The glazed upper doors of a dry cabinet need a removable inner frame that presses the pane's cushion, carries the magnetic seal and covers the wiring. Datum: window centre, door's front; x toward hinges, y up, depth rearward; mm.

- Door: inner walls at x ±193.6, y −301.8 and 353.8; skin's back at depth 1.2. Clearance holes: M4 at (±168, ±289), M3 in the long walls at y ±96, depth 12.
- Cushion: 296 × 538 inside, R12, 12.5 wide, 12 thick, squeezed 25 to 40% against the pane's back at depth 9.7.
- Seal: 370 × 582 outside, R26, 14 wide, 7 high, pulling 35 N/m; jamb at depth 25.4.
- Projecting through the hinge wall: leaves at y −199 to −166 and 223 to 256, 2.3 inward; cable elbow at y 145, 8.7 across, 2.5 inward. Opposite: reed switch at y 308, 7.9 across, 12.8 inward. Elbow and switch at depth 11.
- Hinge bars at x 178.6 to 191.3, reaching depth 13.9, leave 1.6 beside the end walls.

Wiped with dilute alcohol; 300 a year.

The frame is laser cut and folded from 1.21 mm 304 sheet, which bears the alcohol. Four 12.7 mm flanges stiffen it and nest in the door with 0.3 mm a side. In the 1.6 mm gaps beside the hinge bars, end flanges of full length would have only 1.6 − 1.21 − 0.3 = 0.09 mm to spare, less than folding holds over 655 mm. So notches 4 mm deep at the two hinge-side corners end both flanges at x 177, past the standoffs but 1.6 mm short of the bars.

The 296 × 538 mm opening follows the cushion's inner edge, so all of the cushion is backed. Four 7.1 mm holes take clinched standoffs 18 mm long, which stop on the door's skin. That leaves 8.3 mm for the cushion at the screws: (12 − 8.3) / 12 = 31%. The 7 mm seal gets 6.2 mm. The holes lie at the seal's outer edge, so they don't open into the bay.

Between standoffs, the sponge could bow a long side over 578 mm. Holes for clinch nuts in the side flanges, at y ±96, cut that span to 193 mm.

Notches 4 mm deep, cut through the flanges' full height, clear the hinge leaves and elbow. The reed switch passes through its own notch and lies 3 mm in front of the frame's face. On the hinge side the notches interrupt the flange within both outer 193 mm spans and leave a flat strip 41 mm wide. A bow of 0.7 mm there brings the cushion's squeeze down to 25%, so it must be measured on the first door.

CAD program (OpenSCAD, mm):

```openscad
// Upper liner. The origin is at the window's centre on the liner's rear face, 19.2 behind the door's front;
// x points away from the hinges, y up and z to the rear.

$fn = 96;

T = 1.21;  // sheet thickness
BEND_R = 1.6;  // its inside bend radius
FOLD = T + BEND_R;
TUBE = 25.4;
PITCH = 420;
DOOR_GAP = 2.5;
DOOR_TOP = 355;
DOOR_BOTTOMS = [-321, -303];
DOOR_W = PITCH - TUBE - 2 * DOOR_GAP;
WINDOW = [344, 586, 36];  // width, height and corner radius of an outline; the opening is inset from it
SIGHT_IN = 24;
SPACER_D = 7.1;
SPACER_L = 18;
LINER_D = 12.7;
LINER_IN = T + 0.3;
LINER_Z = -T - SPACER_L;
DOOR_SCREWS = [for (x = [-168, 168], y = [289, -289]) [x, y]];  // places of the standoffs
TIE_NUT_D = 4.2;
TIE_Y = 12;
TIE_ZS = [-96, 96];
HINGE_ZS = [-208, 214];
LEAF_Z = 9;
LEAF_H = 33;
LEAD_Z = 145;
REED_Z = 308;
LINER_NOTCH = [8, 16];
FLANGE_X = 177;  // the end flanges stop here, short of the hinge bars

eps = 0.01;

// Points of a bend about (x, -FOLD), from angle a0 to a1
function bend(x, r, a0, a1, n = $fn / 4) =
    [for (i = [0:n]) let (a = a0 + (a1 - a0) * i / n) [x + r * cos(a), -FOLD + r * sin(a)]];

// A strip along x, folded down along both sides
module channel(length, width, depth) {
    x = width / 2 - FOLD;
    rotate([90, 0, 90])
        linear_extrude(length, center = true)
            polygon(concat(
                [[-width / 2, -depth]],
                bend(-x, FOLD, 180, 90),
                bend(x, FOLD, 90, 0),
                [[width / 2, -depth], [width / 2 - T, -depth]],
                bend(x, BEND_R, 0, 90),
                bend(-x, BEND_R, 90, 180),
                [[T - width / 2, -depth]]
            ));
}

// Four flanges
module pan(w, h, depth) {
    channel(w - 2 * FOLD, h, depth);
    rotate([0, 0, 90]) channel(h - 2 * FOLD, w, depth);
}

module window(inset) {
    r = WINDOW[2] - inset;
    offset(r = r)
        square([WINDOW[0] - 2 * inset - 2 * r, WINDOW[1] - 2 * inset - 2 * r], center = true);
}

module tie_holes(width, depth, d) {
    for (side = [-1, 1], y = TIE_ZS)
        translate([side * width / 2, y, -depth])
            rotate([0, 90, 0])
                cylinder(d = d, h = 4 * T, center = true);
}

bottom = DOOR_BOTTOMS[1];
w = DOOR_W - 2 * LINER_IN;

module inner() {
    difference() {
        translate([0, (DOOR_TOP + bottom) / 2, 0])
            pan(w, DOOR_TOP - bottom - 2 * LINER_IN, LINER_D);

        translate([0, 0, -LINER_D - eps])
            linear_extrude(LINER_D + 2 * eps) {
                window(SIGHT_IN);
                for (p = DOOR_SCREWS)
                    translate(p) circle(d = SPACER_D);
                for (p = [[-w / 2, LEAD_Z], [w / 2, REED_Z]])
                    translate(p) square(LINER_NOTCH, center = true);
                for (z = HINGE_ZS)
                    translate([-w / 2, z + LEAF_Z + LEAF_H / 2])
                        square([LINER_NOTCH[0], LEAF_H + 10], center = true);
                for (y = [bottom + LINER_IN, DOOR_TOP - LINER_IN])
                    translate([-w / 2, y]) square([w - 2 * FLANGE_X, LINER_NOTCH[0]], center = true);
            }

        tie_holes(w, -LINER_Z - TIE_Y, TIE_NUT_D);
    }
}

inner();
```
